Job: stop a rubber track from walking off its front idler when the machine turns. A row of lugs runs inside the track, and one of these pieces stands on each side of the row. Four go in a machine, 600 a year.

All sizes are from the idler axis. The track's inner face runs at a radius of 102 mm. The lugs reach in from there to 74 mm and are 56 mm wide at the root and 44 mm at the tip. The spindle is 30 mm in diameter and doesn't turn; the piece is fixed to it with its inner face 31 mm from the track's middle. A fixed steel channel takes over the guiding in the same plane, starting 75 mm behind the axis, and the idler with its spindle may move up to 20 mm toward it. Allow for 1 kN sideways from the lugs, with sand grinding between.

The lugs' flanks lean, so they rub on the plate's rim along an arc, and a laser-cut plate is enough. I use S355, which welds to the spindle, and apart from its edges the plate needs no machining. The flanks lean 6 mm over their 28 mm height, or 12 degrees, so they meet the rim's corner and not the flat face. Left sharp from the laser, that corner would cut into the rubber, so the whole outline is ground to a radius of 2 mm before the plate is welded on. Both faces get it: the same piece then fits on either side of the lugs and can't be welded on with a sharp corner toward them.

The radius is 94 mm. That leaves 8 mm to the rubber band and still covers 20 mm of each lug's 28 mm height. The rear is cut off straight 50 mm behind the axis, because a full circle would run into the channel. With the idler moved 20 mm back, 5 mm remains. The two corners there are rounded to 12 mm.

Thickness comes from the side load. 1 kN at the rim, 94 mm out, bends the plate over 79 mm from the spindle. On a strip only as wide as the spindle, 8 mm gives 247 MPa, while 6 mm would give 439 MPa and yield. The hole is 30.2 mm, to slip over the spindle before welding.

The part in build123d (millimetres):

```python
"""Guide disc. One stands on each side of the lugs as they go round the idlers.

The idler's axis lies along x at y = 0, z = 126; y runs rearward and z up.
"""

from build123d import *

TRACK_BAND = 10
TREAD_H = 14
RUN_Z = TREAD_H + TRACK_BAND
IDLER_R = 102
IDLER = (0, RUN_Z + IDLER_R)
SPINDLE_D = 30
GUIDE_DISC_R, GUIDE_DISC_T, GUIDE_DISC_TAIL = 94, 8, 50  # radius, thickness, and how far behind the axis the rear is cut off
GUIDE_DISC_EDGE = 2  # radius ground round the outline, where the lugs rub


def holes(d, points):
    with BuildSketch() as sketch:
        with Locations(*points):
            Circle(d / 2)
    return sketch.sketch


def side_plate(shape, thickness, *cuts):
    """A flat piece that stands in the side view, half of its thickness to each side."""
    with BuildPart() as plate:
        with BuildSketch(Plane.YZ):
            add(shape)
            for cut in cuts:
                add(cut, mode=Mode.SUBTRACT)
        extrude(amount=thickness / 2, both=True)
    return plate.part


with BuildSketch() as shape:
    add(holes(2 * GUIDE_DISC_R, [IDLER]))
    split(bisect_by=Plane.YZ.offset(GUIDE_DISC_TAIL), keep=Keep.BOTTOM)
    fillet(vertices().group_by(Axis.X)[-1], 12)

with BuildPart() as disc:
    add(side_plate(shape.sketch, GUIDE_DISC_T, holes(SPINDLE_D + 0.2, [IDLER])))
    # on both faces, so that it fits on either side of the lugs
    fillet([edge for face in disc.faces().filter_by(Plane.YZ) for edge in face.outer_wire().edges()], GUIDE_DISC_EDGE)

result = disc.part
```
